- Behind an exoskeleton's left knee the thigh cover is open, 58 mm wide. This part keeps 12 mm fingers away from the gear housing's outer face and the motor there.
- Datum: knee axis and leg plane; x up the thigh, y forward, z outward.
- Housing: 100 diameter, outer face z 11.5, with M3 heads 5.7 across and 1.7 high on a 93 circle, behind the knee at −37°, −72°, −107° and −143° from x.
- Motor: 68 diameter at (88.4, −15.6), shifting 1 mm each way. One of its screw heads, 7.6 across, is at (88.4, −38.6).
- Belt guard above z 11.5: rounds of radius 24.5 on the knee axis and 18 on the motor's, and feet of radius 4 at (103.6, −34.5) and (−19.3, −23.0).
- M3 threads in the face at z 11.5: (79, −43) and (99, −44.5).
- Turning with the shank: a shutter of radius 52.3 below z −8.7, whose foot at the shank rises to z 23 outside radius 50.7, and a cap whose inside half width falls from 27.2 at radius 44 to 21.5 at 51.
- 50 a year.

Fixed and moving neighbours leave only a narrow, crooked space. I print the guard in PA12, since the shape would need a costly mould with slides for 50 a year.

It has two walls in one piece. A 2 mm drum stands on the housing's outer face and slopes inward at its rim, which keeps it about 1 mm inside the turning cap. A 1.6 mm apron wraps round the motor. Its 1.5 mm gap leaves 0.5 mm when the motor is shifted to tension the belt.

The apron is 56 mm wide, so 1 mm stays open at each side of the cover's opening. It is cut back to a radius of 53.1 mm where the shutter turns. Pockets of 7.4 mm let the drum stand between the housing's screw heads, and a 10.2 mm hole clears the motor's screw. Two M3 screws hold a 2 mm foot to the frame.

These two alone don't hold the drum well enough: it hangs on the apron by a neck of 1.6 by 7.5 mm, and its far end is 87 mm away. Left free, that end would twist out by about 7 mm under a pull of 1 N, far past the 1 mm to the cap, whose edge could then catch it. So the drum has a tab on the inside of its foot, 2 mm thick and 8 mm wide, with a third M3 x 6 screw at (−25.1, −29.9). The tab lies between two of the gear's screw heads and ends 1 mm short of the belt guard's foot.

The drum's end is now 25 mm to the side of the tab. There 1 N twists the tab's free 6 mm by 25 N mm × 6 mm / (600 N/mm² × 18 mm⁴) = 0.014 rad, which lets the end out by 0.35 mm, within the 1 mm. I ask the housing's designer for the new M3 thread at that place, 5 mm deep from the face at z 11.5.

The model, in build123d:

```python
"""Left knee guard."""

import math
from functools import cache
from build123d import *

def sin(degrees):
    return math.sin(math.radians(degrees))


def cos(degrees):
    return math.cos(math.radians(degrees))


def polar(radius, angle, about=(0, 0)):
    return (about[0] + radius * cos(angle), about[1] + radius * sin(angle))


def bolt_circle(diameter, count, start=0, about=(0, 0)):
    return [polar(diameter / 2, start + 360 * k / count, about) for k in range(count)]


HIP_FLEXION = 108
HIP_EXTENSION = 21
KNEE_FLEXION = 112
KNEE_EXTENSION = 2
CLEAR = {2.5: 2.7, 3: 3.4, 4: 4.5, 5: 5.5, 6: 6.6}  # clearance holes
FRAME_Z = -8
FRAME_TOP = 11.5
HOUSING_D = 100
BELT_CENTRES = 89.75
BELT_SKEW = 10
MOTOR_D = 68
MOTOR_AT = polar(BELT_CENTRES, -BELT_SKEW)
MOTOR_SCREWS = bolt_circle(46, 4)
RING_CIRCLE = 93
SWING = {"hip": (270 - HIP_FLEXION, 270 + HIP_EXTENSION), "knee": (180 - KNEE_EXTENSION, 180 + KNEE_FLEXION)}  # heading of the turning limb at both ends of its range
RIDGE = {kind: sum(ends) / 2 - 180 for kind, ends in SWING.items()}  # turn of the housing's screw pattern
RING_SCREWS = [polar(RING_CIRCLE / 2, side * angle) for angle in (17, 51, 92, 127, 162) for side in (1, -1)]  # from the pattern's middle
GUARD_FOOT = 2
GUARD_Z = 21
SHUTTER_HALF = 28
FRAME_REAR = -49.5
CAP_PLATE_R = 55
SKIN_WALL = 1.6
KNEE_SHUTTER_R = 50.7
KNEE_GUARD_TAB = -130  # heading of the drum's tab, between two of the gear's screw heads
KNEE_GUARD_ARC, KNEE_GUARD_SCREWS = (-160, -29), [(79, -43), (99, -44.5), polar(39, KNEE_GUARD_TAB)]


def disc(diameter, *centres):
    with BuildSketch() as sketch:
        with Locations(*(centres or [(0, 0)])):
            Circle(diameter / 2)
    return sketch.sketch


def outline(corners):
    """A polygon; a corner with a third number is rounded by that radius."""
    points = [c[:2] for c in corners]
    area = sum(a[0] * b[1] - a[1] * b[0] for a, b in zip(points, points[1:] + points[:1]))
    with BuildSketch() as sketch:
        Polygon(*(points if area > 0 else points[::-1]), align=None)
        for x, y, radius in (c for c in corners if len(c) > 2 and c[2]):
            fillet(sketch.vertices().sort_by_distance((x, y, 0))[0], radius)
    return sketch.sketch


def rect(x0, x1, y0, y1, radius=0):
    return outline([(x0, y0, radius), (x1, y0, radius), (x1, y1, radius), (x0, y1, radius)])


def belt_shape(large, small):
    """Two circles, on the gear and on the motor, and their common tangents."""
    angle, far = math.degrees(math.acos((large - small) / BELT_CENTRES)), (BELT_CENTRES, 0)
    with BuildSketch() as sketch:
        with BuildLine():
            ThreePointArc(polar(large, angle), (-large, 0), polar(large, -angle))
            Line(polar(large, -angle), polar(small, -angle, far))
            ThreePointArc(polar(small, -angle, far), polar(small, 0, far), polar(small, angle, far))
            Line(polar(small, angle, far), polar(large, angle))
        make_face()
    return sketch.sketch


def grown(shape, by, kind=Kind.ARC):
    with BuildSketch() as sketch:
        add(shape)
        offset(amount=by, kind=kind)
    return sketch.sketch


def pad(sketch, z0, z1, plane=Plane.XY, mode=Mode.ADD):
    extrude(plane.offset(z0) * sketch, amount=z1 - z0, dir=plane.z_dir, mode=mode)


def pocket(sketch, z0, z1, plane=Plane.XY):
    pad(sketch, z0, z1, plane, Mode.SUBTRACT)


def drill(diameter, centres, z0=-300, z1=300, plane=Plane.XY):
    pocket(disc(diameter, *centres), z0, z1, plane)


def spin(profile, mode=Mode.ADD, start=0, end=360, at=Location()):
    """Revolves (radius, z) corners about Z."""
    revolve(at * Rot(0, 0, start) * (Plane.XZ * outline(profile)), Axis.Z.located(at), end - start, mode=mode)


@cache
def make_left_knee_guard():
    """Closes the thigh cover behind the knee: a drum over the gear's outer side, and an apron round the motor"""
    rim, hug, heads = HOUSING_D / 2, MOTOR_D / 2 + 1.5, FRAME_TOP + 2
    belt_guard = Rot(0, 0, -BELT_SKEW) * belt_shape(24.8, 18.3)
    inside = disc(2 * hug, MOTOR_AT) + outline([(0, 0), polar(70, KNEE_GUARD_ARC[1]), MOTOR_AT])
    reach = outline([(30, -10), MOTOR_AT, polar(60, 251, MOTOR_AT), (30, -70)])
    apron = lambda core: (grown(core, SKIN_WALL) - core) & reach
    with BuildPart() as part:
        pad(apron(inside), -SHUTTER_HALF, FRAME_TOP)
        pad(apron(inside + belt_guard), FRAME_TOP, SHUTTER_HALF)
        drill(HOUSING_D + 0.6, [(0, 0)], -40, FRAME_TOP)
        drill(2 * (KNEE_SHUTTER_R + SKIN_WALL + 0.8), [(0, 0)], -40, FRAME_Z)
        drill(2 * CAP_PLATE_R, [(0, 0)], GUARD_Z, 40)
        drill(HOUSING_D - 1, [(0, 0)])
        spin([(rim - 2, FRAME_TOP), (rim, FRAME_TOP), (rim, 21.5), (44.5, 26), (42, 26), (rim - 2, 21)], start=KNEE_GUARD_ARC[0], end=KNEE_GUARD_ARC[1])
        drill(7.4, turned_by(RING_SCREWS, RIDGE["knee"]), FRAME_TOP, heads)  # the drum stands between the housing's screw heads
        pad((disc(2 * hug + 1, MOTOR_AT) & rect(60, 90, FRAME_REAR, -30)) + rect(80, 104, FRAME_REAR, -39, 3), FRAME_TOP, FRAME_TOP + GUARD_FOOT)
        pad(Rot(0, 0, KNEE_GUARD_TAB) * rect(35, 49, -4, 4), FRAME_TOP, FRAME_TOP + GUARD_FOOT)  # this tab keeps the drum's far end off the cap
        pocket(belt_guard, FRAME_TOP, 40)
        drill(10.2, [(MOTOR_AT[0] + MOTOR_SCREWS[3][0], MOTOR_AT[1] + MOTOR_SCREWS[3][1])])
        drill(CLEAR[3], KNEE_GUARD_SCREWS)
    return part.part


def turned_by(points, angle):
    return [(x * cos(angle) - y * sin(angle), x * sin(angle) + y * cos(angle)) for x, y in points]


result = make_left_knee_guard()
```
